A lift-out litter basket of 1.5 mm aluminium sheet hangs between two decks. At each rear corner one part must carry a lifting handle and set the basket down on the deck.

Datum: the outer face of the basket's side wall, outboard positive; heights from the wall's top edge.

- The part sits on the wall's top edge and is welded there. The lid lies on top of it, 4 mm above the edge.
- The wall is 1.5 mm thick, and a window in it begins 20 mm below the edge. Its rear end, 57 mm aft of the handle's middle, is folded 28 mm inboard as a corner post, as high as the edge. The basket's back laps inside this post from 20 mm inboard on, and rises to the lid.
- Handle: two M3 countersunk screws, 52 mm apart athwart, centred 5 mm outboard. They come from below and pass through the lid.
- The deck's rubber rest is 30 mm fore and aft, and covers 14 to 36 mm outboard. Its top is level with the wall's edge.
- The full basket weighs 240 N; two corners may carry it all.
- Wet, outdoors, handled daily.
- 200 a year.

Handle and rest both meet the basket within a few centimetres of the wall's edge, so one flat plate can serve both and keep the load out of the thin lid. I cut it from 4 mm 5052, which fills the height under the lid and welds to the wall.

Set down, a corner takes 120 N at the rest's middle, 25 mm from the wall: 3 N m. Over the rest the plate is 32 mm wide, so it has 85 mm³ and sees 35 MPa, which it bears even softened by the weld. The 32 mm also just covers the rest.

The thin wall below is too weak to take this alone. Over the same 32 mm it has 12 mm³ and would see 250 MPa, nearly three times the 90 MPa or so at which softened 5052 yields. So the plate has a tail that runs 41 mm further aft, from 15 mm inboard to 25 mm outboard, and is welded on the corner post too. There 15 mm of the post's folded leg stand on edge, with 56 mm³, and see 53 MPa. The tail itself is twisted on the way, at 15 MPa. It lies evenly about the plate's middle, so that one plate fits both sides of the basket, and is just narrow enough to stay under the lid's cut corners. The wall still needs a load test.

Athwart it is 68 mm long, 8 mm beyond each screw. The handle's pull of 120 N passes 5 mm from the wall and puts only 0.6 N m on that. The plate feels more, as the pull comes in by the screws: 60 N at the outer one, 31 mm from the wall, make 1.9 N m and 22 MPa, still less than the rest does.

The screws are countersunk from below because the outer one lies over the rest, where a proud head would cut the rubber. Corners are rounded 8 mm for the hands; the tail's lie under the lid, and stay nearly square to keep their width on the post.

CAD program (CadQuery, mm):

```python
"""Loop pad. Welded across the wall's top edge under the rear handle, here called a loop, and by its tail on the rear corner post.

x points forward, y athwart. The origin is midway between the screws, 5 mm outboard of the wall's outer face and level with its top edge.
"""

import cadquery as cq

SIDES = (-1, 1)
PLATE = 4
CLEAR = {3: 3.4, 4: 4.5, 6: 6.6, 8: 9, 12: 12.2, 20: 20.3, 22: 22.3}
SUNK_HEAD = 2.24  # ISO 10642 head over its thread
LOOP_SPAN = 52
PAD_L = 32
TAIL_L, TAIL_W = 41, 40  # aft to the corner post's rear face; even about y = 0, so that it fits both sides
LOOP_EDGE = 8

LOOP_PAD_SCREWS = [(0, s * LOOP_SPAN / 2) for s in SIDES]

half = LOOP_SPAN / 2 + LOOP_EDGE

tail = (
    cq.Workplane("XY")
    .box(PAD_L / 2 + TAIL_L, TAIL_W, PLATE, centered=(False, True, False))
    .edges("|Z")
    .fillet(1)
    .translate((-PAD_L / 2 - TAIL_L, 0, 0))
)

plate = (
    cq.Workplane("XY")
    .box(PAD_L, 2 * half, PLATE, centered=(True, True, False))
    .edges("|Z")
    .fillet(8)
    .union(tail)
    .edges("|Z")
    .edges(cq.selectors.BoxSelector((-PAD_L / 2 - 1, -TAIL_W / 2 - 1, -1), (-PAD_L / 2 + 1, TAIL_W / 2 + 1, PLATE + 1)))
    .fillet(4)  # no notch where the tail begins
)

# Its underside is z = 0, and is countersunk for a loop's screws.
result = (
    plate.faces("<Z")
    .workplane(origin=(0, 0, 0))
    .pushPoints(LOOP_PAD_SCREWS)
    .cskHole(CLEAR[3], 3 * SUNK_HEAD, 90)
)
```
